A geared motor raises a robot's 1,000 kg load through a crank with a throw of 29.5 mm. Its output shaft is 32 mm in diameter and 39 mm long, with a 10 mm key, and gives up to 660 N m. The rod's spherical joint has a ball of 20 mm bore and 16 mm width, and pushes with up to 12.4 kN. That force should go into a ball bearing of 85 × 120 × 18 mm, whose middle lies 24 mm from the joint's, and not straight into the gearbox. A lift is half a turn in 2.6 s, and 500,000 are expected. Yearly need: 300.

Because the bearing is wider than the throw, the crank can be a disc that turns inside it, with the pin standing on its face. It is turned from pre-hardened 42CrMo4 in one piece, so no pressed pin can work loose.

The journal is ground to 85.01 mm, and a 91 mm flange stops the bearing's ring. Behind it, a 56 mm hub lengthens the bore to 40 mm, so that it takes the whole 39 mm of the shaft. It has a keyway, and an M8 set screw over the key.

The pin is milled, then ground. It stands on a 24 mm shoulder, 4 mm high, which holds the ball clear of the disc. With the force 8 mm from the shoulder, the 20 mm pin with its M8 hole sees 12,400 × 8 / 765 = 130 MPa. The pin is 15.5 mm long, half a millimetre shorter than the ball, so a washer and screw clamp the ball and not the pin's end.

CAD program (CadQuery, mm):

```python
"""Crank. A disc that runs in its own ball bearing. The pin stands on -Y, and the keyway lies on +X."""

import cadquery as cq

LEAD_IN = 0.5  # chamfer at bores and shaft ends
PIN_D = 20
THROW = 29.5
CRANK_T, CRANK_HUB_D, CRANK_FLANGE, CRANK_SHOULDER = 40, 56, (91, 3), (24, 4)
CRANK_SHAFT_D, CRANK_KEY = 32, (10, 3.3)  # DIN 6885 keyway
CRANK_BEARING = (85, 120, 18)  # 61917 ball bearing, ISO 15: it takes the rod's force 24 from the rod's plane
JOURNAL_D = CRANK_BEARING[0] + 0.01
JOINT_BEARING = (20, 35, 16, 12)  # GE20 spherical plain bearing, ISO 12240: bore, outside, inner and outer width


def turned(profile, origin=(0, 0, 0)):
    """A solid of revolution about Z from (radius, z) points."""
    return cq.Workplane("XZ", origin=origin).polyline(profile).close().revolve(360, (0, 0, 0), (0, 1, 0))


CRANK_FACE = -CRANK_SHOULDER[1]
JOURNAL_TOP, CRANK_BACK = CRANK_FACE - CRANK_FLANGE[1], CRANK_FACE - CRANK_T
JOURNAL_END = JOURNAL_TOP - CRANK_BEARING[2]
CRANK_PROFILE = [(CRANK_HUB_D / 2 - LEAD_IN, CRANK_BACK), (CRANK_HUB_D / 2, CRANK_BACK + LEAD_IN), (CRANK_HUB_D / 2, JOURNAL_END), (JOURNAL_D / 2 - 1, JOURNAL_END),
                 (JOURNAL_D / 2, JOURNAL_END + 1), (JOURNAL_D / 2, JOURNAL_TOP), (CRANK_FLANGE[0] / 2, JOURNAL_TOP), (CRANK_FLANGE[0] / 2, CRANK_FACE)]
CRANK_BORE = [(CRANK_SHAFT_D / 2, CRANK_FACE), (CRANK_SHAFT_D / 2, CRANK_BACK + LEAD_IN), (CRANK_SHAFT_D / 2 + LEAD_IN, CRANK_BACK)]
CRANK_PIN_L, CRANK_PIN_THREAD = JOINT_BEARING[2] - 0.5, 16  # the pin ends short of its bearing's ball, so the washer clamps the ball
CRANK_SET_Z = (JOURNAL_END + CRANK_BACK) / 2

r = PIN_D / 2
pin = turned(
    [(0, CRANK_FACE), (CRANK_SHOULDER[0] / 2, CRANK_FACE), (CRANK_SHOULDER[0] / 2, 0), (r, 0), (r, CRANK_PIN_L - 0.8), (r - 0.8, CRANK_PIN_L), (0, CRANK_PIN_L)],
    origin=(0, -THROW, 0),
)
pin_thread = cq.Workplane("XY", origin=(0, -THROW, CRANK_PIN_L)).circle(8 / 2).extrude(-CRANK_PIN_THREAD)
keyway = cq.Workplane("XY", origin=(0, 0, CRANK_BACK)).box(
    CRANK_SHAFT_D / 2 + CRANK_KEY[1], CRANK_KEY[0], CRANK_T, centered=(False, True, False)
)
set_screw = cq.Workplane("YZ", origin=(CRANK_HUB_D / 2, 0, CRANK_SET_Z)).circle(8 / 2).extrude(-(CRANK_HUB_D - CRANK_SHAFT_D) / 2)

result = turned(CRANK_PROFILE + CRANK_BORE).union(pin).cut(pin_thread).cut(keyway).cut(set_screw)
```
